Each end of a plate-cutting gantry rides on a closed truck over a floor rail. Design the half of the housing that faces the cutting table; 400 a year.

Measure x from the rail's middle (away from the table), z from the rail's top, y from the truck's middle. The outer half, of 8 mm plate, brings its roof edge to x = -45, with its top at z = 230. End frames 10 mm thick close the housing flush at y = ±576; they reach x = -102 and z = 222, with 11 mm corners. Roller bars and a drive deck also butt against the inside at x = -102. Four wheel cheeks carry the truck; the two nearer the table stand under the roof at x = -53 to -33, y = ±365 to ±495, across the joint of the two halves. A pedestal plate stands on the roof at x = -92 to -84, y = ±250, and brings down 1.5 kN.

The table's edge is at x = -200, and track fixings reach z = -75. Sparks fly sideways from the table and must not reach the wheels' contact with the rail.

This half has to close the table side, carry one pedestal plate and meet the outer half along a straight weld. One 8 mm S235 plate with a single bend does it: a wall 250 mm high and a roof leg 65 mm wide, 1,152 mm long. Laser cutting and one stroke of the brake need no tooling at 400 a year.

The inside radius is 10 mm, so the outside radius is 18 mm and the roof is flat from x = -92, just where the pedestal plate begins. That plate stands 18 mm inboard of the wall's middle. Its 1.5 kN therefore bends the sheet by 27 N m over 500 mm, which is only 5 MPa. The roof bends more at the wheels, where the wall passes 0.75 kN to each of two cheeks, 53 mm from its middle. That is 40 N m over a cheek's 130 mm, or 29 MPa, still far below the steel's yield of 235 MPa.

The wall ends at z = -20. It covers the wheels' contact from the side and stays 55 mm above the track's fixings. There are no openings, since every one would face the sparks. The frames, bars and deck are welded to the plain inner face.

CAD program (CadQuery, mm):

```python
"""Truck side."""

import cadquery as cq

TRUCK_IN = -110
TRUCK_LOW = -20
TRUCK_TOP = 230
TRUCK_END = 576
TRUCK_T = 8
TRUCK_R = 10
TRUCK_SEAM = -45  # the housing is welded from two angles, as one U is too deep for the brake

outer_r = TRUCK_R + TRUCK_T

side = (
    cq.Workplane("XZ")
    .moveTo(TRUCK_SEAM, TRUCK_TOP)
    .lineTo(TRUCK_IN + outer_r, TRUCK_TOP)
    .tangentArcPoint((-outer_r, -outer_r), relative=True)
    .lineTo(TRUCK_IN, TRUCK_LOW)
    .lineTo(TRUCK_IN + TRUCK_T, TRUCK_LOW)
    .lineTo(TRUCK_IN + TRUCK_T, TRUCK_TOP - outer_r)
    .tangentArcPoint((TRUCK_R, TRUCK_R), relative=True)
    .lineTo(TRUCK_SEAM, TRUCK_TOP - TRUCK_T)
    .close()
    .extrude(TRUCK_END, both=True)
)

result = side
```
